All the power electronics of a barn robot should be wired on the bench and dropped into its housing as one unit, 200 a year. The housing's mouth is 668 by 448 mm, and a cable plate on its floor takes up everything from 107 mm behind the mouth's centre rearward. The unit stands on four rubber mounts with M6 studs. It carries three motor drivers (150 by 95 mm, screws 138 mm apart), two contactors (screws 68 apart), a fuse block, a bus bar and a safety relay (132 each), a converter (86), a fuse (62), an inertial sensor (60) and a diode (72), all with two M4 screws, and a circuit board on six M3 standoffs, 60 by 70 mm apart. The motor cables come up at 120 mm left, in the middle and 120 mm right. The devices weigh about 4 kg, and the air inside is dry.

The mouth and the cable plate fix the outline. At 650 by 320 mm, centred 55 mm ahead of the mouth's middle, the tray passes the mouth with 9 mm to spare at each side and ends 2 mm ahead of the cable plate.

The three drivers stand side by side along the rear edge, each in line with its motor's cable, so the heavy leads stay short. The smaller devices fill the sides and the front. The mounts' 6.6 mm holes sit near the corners, 620 by 290 mm apart, where a socket reaches them from above.

The plate is 4.76 mm S235, thick enough for 24 M4 and six M3 threads, so nothing needs a nut underneath. It is laser-cut and tapped. In dry air 8 µm of zinc is protection enough, and it leaves the threads usable, where powder coating would need thirty holes masked.

The model, in build123d:

```python
"""Electrical tray."""

import math
from build123d import *

SIDES = (1, -1)
FLANGE = 4.76
CLEAR = {3: 3.4, 4: 4.5, 5: 5.5, 6: 6.6, 8: 9, 10: 11, 12: 13.5}
GLAND_PLATE_Y = 165
CONDUIT_AT = [(x, GLAND_PLATE_Y) for x in (120, -120, 0)]
TRAY = (650, 320)
TRAY_Y = -55
MOUNT_PITCH = (620, 290)
EAR = 12
DRIVER, CONTACTOR, BUS_BAR = (126, 95, 40), (56, 50, 52), (120, 24, 22)  # length between the ears, width, height
SAFETY_RELAY, CONVERTER, LOGIC_FUSE, GYRO, DIODE = (120, 80, 55), (74, 60, 30), (50, 30, 28), (48, 44, 24), (60, 44, 30)
DRIVER_AT = [(x, 25, 90) for x, _ in CONDUIT_AT]  # x, y, turn
CONTACTOR_AT, DIODE_AT = [(250, 65, 0), (250, -10, 180)], (-255, 65, 0)  # two in series, and the charge diode
BUS_BAR_AT = [(90, -80, 0), (-90, -80, 0)]  # the fuse block on plus, and the bus bar on minus
SAFETY_RELAY_AT, CONVERTER_AT, LOGIC_FUSE_AT, GYRO_AT = (240, -120, 0), (-240, -140, 0), (250, -57, 0), (110, -170, 0)
BOARD_AT = (-50, -160)
BOARD_PITCH = (60, 70)


def grid(pitch_x, pitch_y, x=0, y=0):
    """The corners of a rectangle about x, y."""
    return [(x + i * pitch_x / 2, y + k * pitch_y / 2) for i in SIDES for k in SIDES]


def pair(pitch, x=0, y=0, turn=0):
    """Two places about x, y, on a line at that angle."""
    return [(x + u, y + v) for u, v in circle(pitch / 2, 2, turn)]


def circle(radius, count, first=0):
    """Places evenly spaced on a circle."""
    return [polar(radius, first + k * 360 / count) for k in range(count)]


def polar(radius, angle):
    return radius * math.cos(math.radians(angle)), radius * math.sin(math.radians(angle))


def ears(size, x=0, y=0, turn=0):
    """The two screw holes of a bought device."""
    return pair(size[0] + EAR, x, y, turn)


MOUNT_HOLES = grid(*MOUNT_PITCH, 0, TRAY_Y)
BOARD_HOLES = [p for k in (-1, 0, 1) for p in pair(BOARD_PITCH[1], k * BOARD_PITCH[0], 0, 90)]
STANDOFF_HOLES = [(BOARD_AT[0] + x, BOARD_AT[1] + y) for x, y in BOARD_HOLES]
DEVICES = [(DRIVER, at) for at in DRIVER_AT] + [(CONTACTOR, at) for at in CONTACTOR_AT] + [(BUS_BAR, at) for at in BUS_BAR_AT]
DEVICES += [(SAFETY_RELAY, SAFETY_RELAY_AT), (CONVERTER, CONVERTER_AT), (LOGIC_FUSE, LOGIC_FUSE_AT), (GYRO, GYRO_AT), (DIODE, DIODE_AT)]
DEVICE_HOLES = [p for size, at in DEVICES for p in ears(size, *at)]

with BuildPart() as tray:
    with BuildSketch(), Locations((0, TRAY_Y)):
        RectangleRounded(*TRAY, 10)
    extrude(amount=FLANGE)
    for places, d in ((MOUNT_HOLES, CLEAR[6]), (DEVICE_HOLES, 4), (STANDOFF_HOLES, 3)):
        with Locations(*places):
            Hole(d / 2)

result = tray.part
```
